Four of these keep the books in a cart's bins, which makes 20,000 a year. A child may pull one outward with 90 N at mid-length. On the upper shelf each rail also helps to hold up 50 N of books.

Datum is the shelf's top face. The rail stands on it near the edge, between end panels 460 mm apart. Each panel has a groove 3 mm deep and 9.5 mm wide that rises to 80.5 mm at the lower shelf and 81 mm at the upper. Its top corners have a radius of 2.5 mm. A 4 mm screw comes through each panel at 56 mm and enters the rail's end by 24.5 mm. At mid-length the 9 mm shelf has a countersunk hole, through which a 4 mm screw can rise 21.5 mm above the datum.

Hands and books pass over the top edge all day.

One rail must suit both shelves, so it takes the lower groove's height: 80 mm, with 0.5 mm to spare there and 1 mm above. It is 9 mm MDF, sawn 466 mm long and painted.

Upright, that section is a stiff beam for the shelf. Sideways it is weak: held only at its ends, it would bow 14 mm under 90 N. So I bore a 3 mm pilot, 22.5 mm deep, up into the middle of the foot. The screw from below ties the rail to the shelf and holds its foot in line.

Only the top edges are rounded, by 2 mm, for hands and to clear the groove's round corners. The foot stays square so that it sits flat on the shelf. Each end has one pilot, 16 mm above mid-height and 25.5 mm deep.

The part in CadQuery (millimetres):

```python
"""Rail. x is the height from its middle, which stands 40 mm above the shelf's top face."""

import cadquery as cq

SPAN = 460  # between the sides
BOARD_T = 9  # one MDF sheet for sides, shelves, dividers and rails
EDGE_R = 2
HOUSING = 3
BOARD_L = SPAN + 2 * HOUSING
RAIL_H = 80
FRAME_SCREW_LENGTH = 30
FRAME_SCREW_PILOT = 3  # into a board's edge; the pilot clears the core, so it doesn't wedge
SINK = 0.5  # countersunk heads lie below the face
SPARE = 1  # a blind hole's depth beyond what goes into it
RAIL_SCREW = 16
FOOT_PILOT = FRAME_SCREW_LENGTH + SINK - BOARD_T + SPARE
END_PILOT = FOOT_PILOT + HOUSING
ENDS = [cq.Plane((0, s * BOARD_L / 2, 0), xDir=(1, 0, 0), normal=(0, s, 0)) for s in (-1, 1)]  # of a board
RAIL_FOOT = cq.Plane((-RAIL_H / 2, 0, 0), xDir=(0, 1, 0), normal=(-1, 0, 0))


def board(width, screws, top_only=False):
    """A cross member along y, with its long edges rounded and both ends bored. An upright one has its top at +x."""
    strip = (
        cq.Workplane("XY")
        .box(width, BOARD_L, BOARD_T)
        .edges("|Y and >X" if top_only else "|Y")
        .fillet(EDGE_R)
    )
    for end in ENDS:
        strip = (
            strip.copyWorkplane(cq.Workplane(end))
            .pushPoints([(x, 0) for x in screws])
            .hole(FRAME_SCREW_PILOT, END_PILOT)
        )
    return strip


rail = (
    board(RAIL_H, [RAIL_SCREW], top_only=True)
    .copyWorkplane(cq.Workplane(RAIL_FOOT))
    .pushPoints([(0, 0)])
    .hole(FRAME_SCREW_PILOT, FOOT_PILOT)
)

result = rail
```
